- This insert carries the hand's torque through a nylon switch lever to the shaft. One per switch, 50,000 a year.
- Worst load: 150 N across the lever, 133.6 mm from the shaft axis, in the plane of swing. That is 20 N m at the shaft.
- Shaft: a nylon cross with four lobes, 22 mm over the lobes, 16 mm over the flats, lobes 6.5 mm wide, at 45° to the lever. These are its sizes at the root; moulding draft takes 0.06 to 0.1 mm a side off them within the insert. The lever swings 90° from on to off. It must slide on by hand with little backlash. It must fit either end of the shaft, turned over for the left one.
- The nylon is moulded round the insert. Its hub is 33 mm across, and a 27 mm bore from the outer side leaves a ring only 3 mm thick there. The shank is 22 × 14 mm out to 73 mm from the axis; the grip then widens to 30 mm at 133.6 mm.
- In the mould, the shaft hole and two pins along the lever must hold the insert in place.
- A retaining cap's rim, 25 mm across, faces the insert inside the bore.
- Indoor cabinet air.

The nylon hub's 3 mm ring is too thin to trust with 20 N m, so a flat steel plate takes the torque from grip to shaft. It is pierced and blanked from 4 mm S355, then zinc plated.

- **Head:** a 30.5 mm disc leaves 1.25 mm of nylon round it in the hub. The cross-shaped hole is only 0.05 mm a side over the shaft's sizes at the root. With the shaft's draft the gap is 0.11 to 0.15 mm a side, which limits backlash to about 1.4 mm each way at the hand. At least 4.2 mm of steel surrounds it, and that ring also gives the cap's rim a face to meet.
- **Shank:** 17 mm wide, with 2.5 mm of nylon on each edge. Where it leaves the head, bending is 150 × 121 / (4 × 17² / 6) = 94 MPa, well below the steel's 355 MPa yield.
- **Far end:** it widens with the grip to 22 mm and stops at 118 mm. Only 150 × 15.6 mm = 2.3 N m remains for the nylon beyond it.
- **Pin holes:** two of 4 mm, at 24 and 110 mm, far apart to hold the plate straight in the mould. They are as wide as the plate is thick, so they pierce cleanly.
- **Corners:** 3 mm radii on the outline avoid sharp notches in the nylon.
- **Still wrong:** as drawn, the hole also fits the shaft a quarter turn off, and the lever then points to off while the contacts are closed. Before the plate is made, one of the four notches must become a plain corner of the hole's 16.1 mm square, and the matching lobe at each end of the shaft a plain corner of its 16 mm square, still cut to the 22 mm circle. Turned over for the left end, the lever has its plain corner on the other side, so the cross there can't stay the right one's mirror image, or the lever would fit only a quarter turn off. The three lobes left then carry a third more each.

CAD program (build123d, mm):

```python
"""Lever core."""

from build123d import *

FIT = 0.1
CROSS_D = 22
CROSS_FLATS = 16
LOBE_W = 6.5
COLLAR_AT = 73
CORE_T = 4
CORE_W = 17
CORE_END = 22
CORE_L = 118
CORE_D = 30.5
CORE_R = 3
CORE_HOLES, CORE_HOLE = [(24, 0), (110, 0)], 4


def cross(play=0):
    """The four lobes that the lever drives."""
    with BuildSketch() as lobes:
        Rectangle(CROSS_FLATS + 2 * play, CROSS_FLATS + 2 * play)
        for angle in (45, -45):
            Rectangle(2 * CROSS_D, LOBE_W + 2 * play, rotation=angle)
        Circle(CROSS_D / 2 + play, mode=Mode.INTERSECT)
    return lobes.sketch


def core_outline():
    with BuildSketch() as outline:
        Circle(CORE_D / 2)
        side = [(0, CORE_W / 2), (COLLAR_AT, CORE_W / 2), (CORE_L, CORE_END / 2)]
        Polygon(*[(x, -y) for x, y in side], *side[::-1], align=None)
        fillet(outline.vertices(), CORE_R)
    return outline.sketch


outline, lobes = core_outline(), cross(FIT / 2)
with BuildPart() as core:
    with BuildSketch():
        add(outline)
        add(lobes, mode=Mode.SUBTRACT)
        with Locations(*CORE_HOLES):
            Circle(CORE_HOLE / 2, mode=Mode.SUBTRACT)
    extrude(amount=CORE_T / 2, both=True)

result = core.part
```
